This piece joins a laboratory clamp's jaws to an upright stand rod of 6 to 12.7 mm, which must enter from the side. Taking the end face toward the jaws as datum, a 1/4-20 stud enters on the centre line and may reach 13.5 mm deep, while a lock nut with a seat 11.5 mm across jams against the face. On the same line from the far end comes a 1/4-20 thumbscrew with 31.75 mm of thread, which presses the rod home with up to 1,150 N; the rod stands square to that line and crosses it. The jaws may be pushed down with 20 N at 80 mm from the face, the piece may weigh 55 g at most, it is wiped with water or ethanol, and 30,000 are needed a year.

The rod must enter sideways and be pressed hard, so I draw a hook with a 90 degree V seat opposite the screw. The V puts any rod in the range on two lines. Nothing in this outline changes along the rod, so it is a slice of 6061-T6 extrusion, faced to 19 mm, then drilled and tapped from both ends. It weighs about 41 g; steel would be near 120 g.

The hook's back is 7 mm thick. The screw's 1,150 N acts 13 mm from its middle and gives about 105 MPa with the direct pull, under half of yield. At 5 mm it would be near 190 MPa.

The stud's thread is 14.5 mm deep in an 18 mm hole, 1 mm more than the stud can reach. The V's root lies 21.5 mm from the face, leaving over 3 mm of metal behind the hole. The hook's inner face is at 52.5 mm and its outer at 59.5 mm, so the screw's tip can reach 27.75 mm, and a 6 mm rod is still clamped.

The part in FreeCAD (millimetres):

```python
"""Bosshead."""

import math

import FreeCAD as App
import Part
from FreeCAD import Vector

THREAD = 6.35
BLOCK, BLOCK_L = 19, 28.5
VEE_X = 21.5  # root of the rod's 90 degree seat
HOOK_IN, HOOK_OUT, HOOK_BACK, SHOULDER_X = 52.5, 59.5, 16.5, 20.5
CORNER_R, LIP_R, VEE_R, BLEND_R, HOOK_IN_R, HOOK_OUT_R, EDGE_R = 2.5, 0.5, 1, 6, 5, 12, 0.3
TAP_DRILL, COUNTERSINK, SOCKET_THREAD, SOCKET_DEPTH = 5.1, 7, 14.5, 18


def rounded_outline(corners):
    """A face through corners (x, y, radius)."""
    points = [Vector(x, y, 0) for x, y, radius in corners]
    arcs = []
    for i, (x, y, radius) in enumerate(corners):
        corner = points[i]
        back = (points[i - 1] - corner).normalize()
        ahead = (points[(i + 1) % len(points)] - corner).normalize()
        half_angle = back.getAngle(ahead) / 2
        trim = radius / math.tan(half_angle)
        middle = (back + ahead).normalize() * (radius / math.sin(half_angle) - radius)
        arcs.append((corner + back * trim, corner + middle, corner + ahead * trim))
    edges = []
    for i, arc in enumerate(arcs):
        edges.append(Part.LineSegment(arcs[i - 1][2], arc[0]).toShape())
        edges.append(Part.Arc(*arc).toShape())
    return Part.Face(Part.Wire(edges))


def bosshead_section():
    half = BLOCK / 2
    return rounded_outline([
        (0, -half, CORNER_R), (BLOCK_L, -half, LIP_R), (BLOCK_L, VEE_X - BLOCK_L, LIP_R), (VEE_X, 0, VEE_R), (VEE_X + half, half, BLEND_R),
        (HOOK_IN, half, HOOK_IN_R), (HOOK_IN, -half, CORNER_R), (HOOK_OUT, -half, CORNER_R), (HOOK_OUT, HOOK_BACK, HOOK_OUT_R),
        (SHOULDER_X + HOOK_BACK - half, HOOK_BACK, BLEND_R), (SHOULDER_X, half, BLEND_R), (0, half, CORNER_R)])


def countersunk_hole(start, direction, depth):
    hole = Part.makeCylinder(THREAD / 2, depth, start, direction)
    return hole.fuse(Part.makeCone(COUNTERSINK / 2, 0, COUNTERSINK / 2, start, direction))


boss = bosshead_section().translated(Vector(0, 0, -BLOCK / 2)).extrude(Vector(0, 0, BLOCK))
boss = boss.makeFillet(EDGE_R, [e for e in boss.Edges if abs(e.CenterOfMass.z) > BLOCK / 4])

# the stud's socket
boss = boss.cut(countersunk_hole(Vector(0, 0, 0), Vector(1, 0, 0), SOCKET_THREAD))
boss = boss.cut(Part.makeCylinder(TAP_DRILL / 2, SOCKET_DEPTH, Vector(0, 0, 0), Vector(1, 0, 0)))

# the thumbscrew's thread
boss = boss.cut(countersunk_hole(Vector(HOOK_OUT, 0, 0), Vector(-1, 0, 0), HOOK_OUT - HOOK_IN))

result = boss
Part.show(result)
```
